The suction strainer of a spraying robot hangs behind a service door, where the operator unscrews its bowl for cleaning. It needs a fixed point on the hull's upper rear cross member.

- The cross member is 40 mm square tube with 4 mm corner radii. Datum: the middle of its front face.
- The strainer's pipe axis runs across the machine, 100 mm above the datum and 61.5 mm ahead of it.
- One end of the strainer has a G1/2 female thread. A hose tail with a 12 mm long thread and a 27 mm hexagon screws in there and may clamp something against the end face, if 8 mm of thread is left to engage.
- A hand on the bowl pushes with up to 50 N along the pipe axis.
- Liquid fertiliser drips on it.
- 20 a year, coated with the frame.

The hose tail has to be screwed in anyway, so I let it do the clamping. A flat arm with an eye sits between its hexagon and the strainer, and no bracket screws are needed. The thread sets the thickness: 12 mm less 8 mm leaves 4 mm.

The arm is laser-cut from 4 mm S235 and welded to the front of the cross member. Its foot is 32 mm long, the flat part of the tube's face between the corner radii. The eye is 42 mm across with a 21.6 mm hole, so the hexagon bears all round.

Because the arm leans steeply, it is only about 19 mm wide near the foot. 50 N at 104 mm bends it there to about 100 MPa, within what S235 stands. Bending the arm from thinner sheet would gain nothing.

The part in FreeCAD (millimetres):

```python
"""Strainer holder."""

import math
import FreeCAD as App
import Part
from FreeCAD import Vector

HULL_TOP = 820
TUBE = 40
TUBE_R = 4
FRAME_FRONT, FRAME_L = -853.5, 1725
FRAME_REAR = FRAME_FRONT + FRAME_L
G_HALF = 21
HOLDER_T = 4
HOLDER_R = 21
STRAINER_X = 770
STRAINER_Z = 900


def lug(base_from, base_to, eye, radius):
    """The outline of an ear that rises from a base on y = 0 to a round end about eye."""
    tangents = []
    for x, way in ((base_to, 1), (base_from, -1)):
        turn = math.atan2(-eye[1], x - eye[0]) + way * math.acos(radius / math.dist((x, 0), eye))
        tangents.append(Vector(eye[0] + radius * math.cos(turn), eye[1] + radius * math.sin(turn), 0))
    base = Part.makePolygon([tangents[1], Vector(base_from, 0, 0), Vector(base_to, 0, 0), tangents[0]])
    end = Part.Arc(tangents[0], Vector(eye[0], eye[1] + radius, 0), tangents[1]).toShape()
    return Part.Face(Part.Wire(base.Edges + [end]))


def pipe_holder(x, z, member_z):
    """An arm from the front of a rear cross member to an eye for a G1/2 thread. The middle of that front face is the origin; x points up, y ahead."""
    eye = (z - member_z, FRAME_REAR - TUBE - x)
    arm = lug(TUBE_R - TUBE / 2, TUBE / 2 - TUBE_R, eye, HOLDER_R).extrude(Vector(0, 0, HOLDER_T))
    return arm.cut(Part.makeCylinder((G_HALF + 0.6) / 2, HOLDER_T, Vector(eye[0], eye[1], 0)))


holder = pipe_holder(STRAINER_X, STRAINER_Z, HULL_TOP - TUBE / 2)

result = holder
Part.show(result)
```
